Front half of the cover of a round indoor robot. It takes knocks but no load. 1,000 a year. Datum: robot's axis at the floor; x left, y rearward, z up, in mm.
- Meets the rear half at y 0, flush at radius 250, z 38 to 306.
- Side brackets: faces at x ±244, M3 threads at y 8, z 118 and 274.
- Seam covers, over the tabs on those brackets: y 0 to 30, z 68 to 288, backs at x ±246.7.
- Base plate: underside z 86, M4 threads at x ±160, y -174. Top plate: radius 246.5, z 300 to 306.
- Lidar at y -194, 58 wide, z 217 to 294: its head, below z 250, needs 230 degrees of view. The shell slides on from the front, past it.
- Camera looking 45 degrees up through y -240.5, z 191, with its front 7 mm and its lens rims 4 mm behind that point: lens openings 9.5 at x -27, 3 and 28.
- Infrared window 52 x 26 at z 278.5; ultrasonic sensor, diameter 12, at z 160.
- Service socket 30 x 22, facing forward at x 196, y -36, z 235, behind a removable cover 77 x 33 x 2 with screws 61 apart.

The shell carries nothing but has many openings, so I mould it in ABS with a 3 mm wall and draw it fore and aft.

The lidar's view sets the main shape: a slot from z 213.5 to 257 whose back wall is a blunt V with its nose at y -157. The slot's roof and floor lean 0.5 degrees so that it releases. An opening through roof and nose lets the shell slide past the lidar.

The camera gets a notch with a 45 degree floor, square to its view. The lens holes, the cover's insert holes and the countersinks in the tabs don't lie along the pull, so they are drilled afterwards in a jig. Four nicks in the top rim's inner face would lock the core, so slides that draw upward form them.

Tabs 2.5 mm thick reach 14.5 mm past the seam onto the side brackets. Slotted lugs under the base plate take up error fore and aft. A rib 8 mm deep stiffens the top rim. Collars hold the ultrasonic sensor and the service socket. Four shallow ovals mark the outside, with flanks at 45 degrees. On the outer two, 76 degrees from the front, such a flank would undercut the pull by 0.8 mm at the front end, so there it runs out along the pull instead, over 3.5 mm and with 0.5 degrees of draft.

The model, in FreeCAD:

```python
"""Front shell."""

import math
import FreeCAD as App
import Part
from FreeCAD import Vector

SHELL_R, WALL = 250, 3
SKIRT_Z, TOP_Z = 38, 306
DRAFT = 0.5  # degrees on the slot's roof and floor, as the shells are drawn along y
SEAM_GAP = 0.2  # from the middle plane to each shell
SLOT_LOW, SLOT_HIGH = 213.5, 257  # lidar slot, at the front rim
SLOT_WALL = [(37, -157), (118, -98), (242, -36), (254, -8)]  # its back wall, from the nose outward
RIM_ROUND, SLOT_END_ROUND = 2, 30
NOTCH_AT, NOTCH_TILT = (0, -240.5, 191), 45  # middle of the camera notch's floor
NOTCH_FLAT, NOTCH_ROUND, NOTCH_BLEND = 76, 40, 8  # its floor's width, its sides' radius, and its blend into the slot's floor
LENS_X, LENS_HOLE = (-27, 3, 28), 9.5
BAND_Z = 278.5  # height of the window and the ovals
WINDOW_W = 52
WINDOW_H = 26
OVAL_W, OVAL_H, OVAL_DEPTH, OVAL_ANGLES = 54, 28, 1.2, (-76, -38, 38, 76)
SONAR_Z, SONAR_FACE, SONAR_D, SONAR_SEAT = 160, 6.5, 12, 247
DOOR_X, DOOR_Z, DOOR_W, DOOR_H, DOOR_T = 198.5, 235, 77, 33, 2  # service door in the slot's wall
DOOR_SCREWS, DOOR_PAD, INSERT_HOLE = 61, 4.5, 4
SERVICE_X, SERVICE_Y, SERVICE_W, SERVICE_H = 196, -36, 30, 22  # collar of the socket behind the door
STRIP_W = 30
TAB_X, TAB_T, TAB_H, TAB_Z = 244, 2.5, 14, (118, 274)  # tabs under the seam covers
TAB_SCREW_Y = (8, 23)  # front shell, rear shell
LUG_X, LUG_Y, LUG_ROOT, LUG_W, LUG_T = 160, 174, 185, 20, 2.5  # lugs under the base plate
NICK_ANGLES = (-83.5, -69, 69, 83.5)
NICK_W = 6
NICK_DEPTH = 1.5
NICK_H = 6
RIB_Z, RIB_DEPTH, RIB_ARC = 298, 8, 142  # stiffening rib under the top rim
BASE_Z = 86
LIDAR_Y = -194
LIDAR_W = 58
LIDAR_GATE = 68
CLEAR = {3: 3.4, 4: 4.5, 5: 5.5, 6: 6.6}  # clearance holes
SINK = {3: 6.8, 5: 11.3}  # countersinks for ISO 10642
SLOPE = math.tan(math.radians(DRAFT))
X_AXIS, Z_AXIS = Vector(1, 0, 0), Vector(0, 0, 1)


def upright(origin, angle):
    """An upright plane, turned by angle from one that faces the front; its second axis is z."""
    return App.Placement(origin, App.Rotation(Z_AXIS, angle) * App.Rotation(X_AXIS, 90))


NOTCH = App.Placement(Vector(*NOTCH_AT), App.Rotation(X_AXIS, NOTCH_TILT))
DOOR_WAY = (Vector(*SLOT_WALL[2], 0) - Vector(*SLOT_WALL[1], 0)).normalize()
DOOR = upright(
    Vector(*SLOT_WALL[1], DOOR_Z) + DOOR_WAY * ((DOOR_X - SLOT_WALL[1][0]) / DOOR_WAY.x),
    math.degrees(math.atan2(DOOR_WAY.y, DOOR_WAY.x)),
)


def across(x, y, z, way=1):
    """An upright plane at this point whose normal points along way * y; its second axis is z."""
    return upright(Vector(x, y, z), 180 if way > 0 else 0)


def radial(angle, z):
    """The plane that touches the shell at this angle from the front."""
    a = math.radians(angle)
    return upright(Vector(SHELL_R * math.sin(a), -SHELL_R * math.cos(a), z), angle)


def rectangle(width, height, radius=0, z=0):
    """A rectangle around the z axis, with rounded corners if it has a radius."""
    x, y = width / 2 - radius, height / 2 - radius
    corners = [(x, y), (-x, y), (-x, -y), (x, -y)]
    if not radius:
        return Part.makePolygon([Vector(*c, z) for c in corners + corners[:1]])
    arcs = [Part.makeCircle(radius, Vector(*c, z), Z_AXIS, 90 * i, 90 * i + 90) for i, c in enumerate(corners)]
    edges = []
    for arc, following in zip(arcs, arcs[1:] + arcs[:1]):
        edges += [arc, Part.makeLine(arc.valueAt(arc.LastParameter), following.valueAt(following.FirstParameter))]
    return Part.Wire(edges)


def oval(width, height, x=0, z=0):
    """A slot's outline with round ends, along x."""
    r = height / 2
    a, b = x - width / 2 + r, x + width / 2 - r
    return Part.Wire([
        Part.LineSegment(Vector(a, -r, z), Vector(b, -r, z)).toShape(),
        Part.Arc(Vector(b, -r, z), Vector(b + r, 0, z), Vector(b, r, z)).toShape(),
        Part.LineSegment(Vector(b, r, z), Vector(a, r, z)).toShape(),
        Part.Arc(Vector(a, r, z), Vector(a - r, 0, z), Vector(a, -r, z)).toShape(),
    ])


def drafted(at, width, height, length, taper, radius=0):
    """A block that rises from the plane at and narrows by taper degrees on each side."""
    inset = length * math.tan(math.radians(taper))
    end = rectangle(width - 2 * inset, height - 2 * inset, radius - inset if radius else 0, length)
    return Part.makeLoft([rectangle(width, height, radius), end], True, True).transformed(at.toMatrix())


def drum(radius, z0=-TOP_Z, z1=2 * TOP_Z):
    return Part.makeCylinder(radius, z1 - z0, Vector(0, 0, z0))


def slot_room(grow):
    """Lidar slot and camera notch, larger all round by grow."""
    far = SHELL_R + 20
    at = NOTCH * App.Placement(Vector(0, 2 * NOTCH_ROUND, 1.5 * NOTCH_ROUND - grow), App.Rotation(X_AXIS, 90))
    profile = rectangle(NOTCH_FLAT + 2 * (NOTCH_ROUND + grow), 3 * NOTCH_ROUND, NOTCH_ROUND + grow)
    notch = Part.Face(profile).extrude(Vector(0, 0, 4 * NOTCH_ROUND)).transformed(at.toMatrix())
    notch = notch.cut(Part.makeBox(800, 800, 400, Vector(-400, -600, DOOR_Z)))

    right = [*SLOT_WALL, (far, SLOT_WALL[-1][1]), (far, -far)]
    plan = [Vector(x, y, SKIRT_Z) for x, y in [(-x, y) for x, y in right] + right[::-1]]
    corners = []
    for before, point, after in zip(plan[-1:] + plan[:-1], plan, plan[1:] + plan[:1]):
        a, b = (point - before).normalize(), (after - point).normalize()
        corners.append(point + Vector(a.y + b.y, -a.x - b.x, 0) * (grow / (1 + a.dot(b))))
    room = Part.Face(Part.makePolygon(corners + corners[:1])).extrude(Vector(0, 0, TOP_Z - SKIRT_Z))
    ends = [e for e in room.Edges if abs(e.CenterOfMass.y - SLOT_WALL[2][1]) < WALL + 1]
    room = room.makeFillet(SLOT_END_ROUND - grow, ends)

    rise = [(y, (y + SHELL_R) * SLOPE - grow) for y in (-far, 0)]
    side = [Vector(-far, y, SLOT_LOW + z) for y, z in rise] + [Vector(-far, y, SLOT_HIGH - z) for y, z in rise[::-1]]
    band = Part.Face(Part.makePolygon(side + side[:1])).extrude(Vector(2 * far, 0, 0))
    room = room.common(band).fuse(notch).removeSplitter()
    blend = []
    for e in room.Edges:
        c = e.CenterOfMass
        if abs(c.z - SLOT_LOW + grow) < 1 and -far + 1 < c.y < LIDAR_Y and abs(c.x) < NOTCH_FLAT + 2 * WALL:
            blend.append(e)
    return room.makeFillet(NOTCH_BLEND - grow, blend)


def oval_recess(angle):
    """Its flanks lean 45 degrees; where that would undercut the pull, the front end leans further and runs out along it."""
    front = -1 if angle > 0 else 1  # the front end's side in the sketches
    lean = max(0, math.tan(math.radians(abs(angle) + DRAFT)) - 1)  # beyond 45 degrees, per mm of height
    sections = []
    for out, width, height in ((1, OVAL_W + 4, OVAL_H + 2), (-4, OVAL_W - 6, OVAL_H - 8)):
        run = lean * (out + 2.5)  # the floor ends 2.5 below the touching plane, and stays as long
        sections.append(oval(width + run, height, front * run / 2, out))
    recess = Part.makeLoft(sections, True, True).transformed(radial(angle, BAND_Z).toMatrix())
    return recess.cut(drum(SHELL_R - OVAL_DEPTH))


def door_recess(grow, depth):
    """The service door's recess; its inner end leans with the mould's pull."""
    half, lean = DOOR_W / 2 + grow, DOOR_WAY.y / DOOR_WAY.x + 2 * SLOPE
    rise = DOOR_H / 2 + min(grow, 1)
    points = [(-half - lean * DOOR_T, 0), (half, 0), (half, depth), (-half - lean * (DOOR_T - depth), depth)]
    profile = Part.makePolygon([Vector(x, -rise, -d) for x, d in points + points[:1]])
    return Part.Face(profile).extrude(Vector(0, 2 * rise, 0)).transformed(DOOR.toMatrix())


def front_skin(z0=SKIRT_Z, z1=TOP_Z):
    """All that the front shell's outer face encloses."""
    skin = drum(SHELL_R, z0, z1).cut(Part.makeBox(600, 300, 600, Vector(-300, -SEAM_GAP, 0)))
    skin = skin.cut(slot_room(0))
    rim = []
    for e in skin.Edges:
        p = e.valueAt((e.FirstParameter + e.LastParameter) / 2)
        if SONAR_Z < p.z < DOOR_Z - 10 and abs(math.hypot(p.x, p.y) - SHELL_R) < 0.01 and p.y < SLOT_WALL[1][1]:
            rim.append(e)
    skin = skin.makeFillet(RIM_ROUND, rim)
    for angle in OVAL_ANGLES:
        skin = skin.cut(oval_recess(angle))
    return skin.cut(door_recess(0.3, DOOR_T))


def shell_fittings(way):
    """Top rib, seam tabs and base lugs of the front (way -1) or rear (way 1) shell."""
    inner = SHELL_R - WALL
    points = [
        Vector(inner + 1, 0, RIB_Z - 1.1),
        Vector(inner + 1, 0, RIB_Z + 1.1),
        Vector(inner - RIB_DEPTH, 0, RIB_Z + 0.6),
        Vector(inner - RIB_DEPTH, 0, RIB_Z - 0.6),
    ]
    rib = Part.Face(Part.makePolygon(points + points[:1])).revolve(Vector(0, 0, 0), Z_AXIS, RIB_ARC)
    fittings = rib.rotated(Vector(0, 0, 0), Z_AXIS, way * 90 - RIB_ARC / 2)

    blocks = []
    tip = TAB_SCREW_Y[way > 0] - way * 6.5
    root = STRIP_W if way > 0 else -SEAM_GAP
    for side in (-1, 1):
        for z in TAB_Z:
            blocks.append(drafted(across(side * (TAB_X + 3), root, z, way), 6, TAB_H, 44 - abs(root), -DRAFT))
            blocks.append(drafted(across(side * (TAB_X + TAB_T / 2), root, z, -way), TAB_T, TAB_H, abs(tip - root), DRAFT))
    for out, length, taper in ((way, 18, -DRAFT), (-way, LUG_ROOT - LUG_Y + 7, DRAFT)):
        for x in (-LUG_X, LUG_X):
            blocks.append(drafted(across(x, way * LUG_ROOT, BASE_Z - LUG_T / 2, out), LUG_W, LUG_T, length, taper))
    fittings = fittings.fuse(blocks).removeSplitter()

    # slots for the screws
    y, z = way * LUG_Y, BASE_Z + 1
    narrow = 2.3 - 10 * math.tan(math.radians(2))
    for x in (-LUG_X, LUG_X):
        fittings = fittings.cut(Part.makeCylinder(2.3, LUG_T + 2, Vector(x, y, z), Vector(0, 0, -1)))
        mouth = Part.makePolygon([
            Vector(x - narrow, y, z),
            Vector(x + narrow, y, z),
            Vector(x + 2.3, y - way * 10, z),
            Vector(x - 2.3, y - way * 10, z),
            Vector(x - narrow, y, z),
        ])
        fittings = fittings.cut(Part.Face(mouth).extrude(Vector(0, 0, -LUG_T - 2)))
    return fittings.common(drum(inner + 1))


def tab_holes(way):
    """Where the countersunk seam screws sit, and the way out of each hole."""
    return [(Vector(side * (TAB_X + TAB_T - 0.05), TAB_SCREW_Y[way > 0], z), Vector(side, 0, 0)) for side in (-1, 1) for z in TAB_Z]


def sonar_collar(way, z):
    """The collar that an ultrasonic sensor is bonded into, and the room that the sensor takes."""
    inward = Vector(0, -way, 0)
    radius = SONAR_D / 2 + 1.8
    collar = Part.makeCone(radius, radius - 8 * math.tan(math.radians(1)), 8, Vector(0, way * (SONAR_SEAT + 1), z), inward)
    room = Part.makeCone(SONAR_D / 2, SONAR_D / 2 + 0.1, 8, Vector(0, way * SONAR_SEAT, z), inward)
    room = room.fuse(Part.makeCylinder(SONAR_FACE / 2, 10, Vector(0, way * (SONAR_SEAT + 5), z), inward))
    return collar, room


def rim_nicks():
    nicks = []
    for angle in NICK_ANGLES:
        a = math.radians(angle)
        origin = Vector((SHELL_R - WALL) * math.sin(a), -(SHELL_R - WALL) * math.cos(a), TOP_Z)
        down = App.Placement(origin, App.Rotation(Z_AXIS, angle) * App.Rotation(X_AXIS, 180))
        nicks.append(drafted(down, NICK_W, 2 * NICK_DEPTH, NICK_H, 1, 1))
    return nicks


def front_moulding():
    collar, sonar = sonar_collar(-1, SONAR_Z)
    room = drum(SHELL_R - WALL).cut(slot_room(WALL)).cut(door_recess(2.5, DOOR_T + DOOR_PAD))

    socket = across(SERVICE_X, SERVICE_Y, DOOR_Z, -1)
    service = drafted(socket, SERVICE_W + 4, SERVICE_H + 4, 28, -DRAFT, 4)
    service = service.cut(Part.makeBox(200, 200, 100, Vector(-100, -100, -DOOR_T - 1)).transformed(DOOR.toMatrix()))

    shell = front_skin().cut(room)
    shell = shell.fuse([shell_fittings(-1), service, collar]).removeSplitter()
    shell = shell.cut(sonar)
    for nick in rim_nicks():
        shell = shell.cut(nick)

    # window
    window = Part.Face(oval(WINDOW_W, WINDOW_H)).extrude(Vector(0, 0, 2 * WALL + 1))
    shell = shell.cut(window.transformed(across(0, -SHELL_R - 1, BAND_Z).toMatrix()))

    # the lidar passes through the slot's roof and nose
    gate_h = BAND_Z - SLOT_LOW
    gate = across(0, LIDAR_Y - LIDAR_W / 2 - 1.5, SLOT_LOW + 2 + gate_h / 2)
    shell = shell.cut(drafted(gate, LIDAR_GATE - 1.5, gate_h, LIDAR_W + 20, -DRAFT))

    return shell.cut(drafted(socket, SERVICE_W, SERVICE_H, 30, DRAFT, 2))


shell = front_moulding()
for x in LENS_X:
    hole = Part.makeCylinder(LENS_HOLE / 2, 2 * WALL + 1, Vector(x, 0, -WALL - 0.5))
    shell = shell.cut(hole.transformed(NOTCH.toMatrix()))
for x in (-DOOR_SCREWS / 2, DOOR_SCREWS / 2):  # for heat-set inserts
    hole = Part.makeCylinder(INSERT_HOLE / 2, DOOR_PAD + 0.5, Vector(x, 0, -DOOR_T), Vector(0, 0, -1))
    shell = shell.cut(hole.transformed(DOOR.toMatrix()))
for point, out in tab_holes(-1):
    shell = shell.cut(Part.makeCylinder(CLEAR[3] / 2, 2 * TAB_T, point, out * -1))
    head = Part.makeCone(SINK[3] / 2, 0, SINK[3] / 2, point, out * -1)
    shell = shell.cut(head.fuse(Part.makeCylinder(SINK[3] / 2, 2 * TAB_T, point, out)))

result = shell.removeSplitter()
Part.show(result)
```
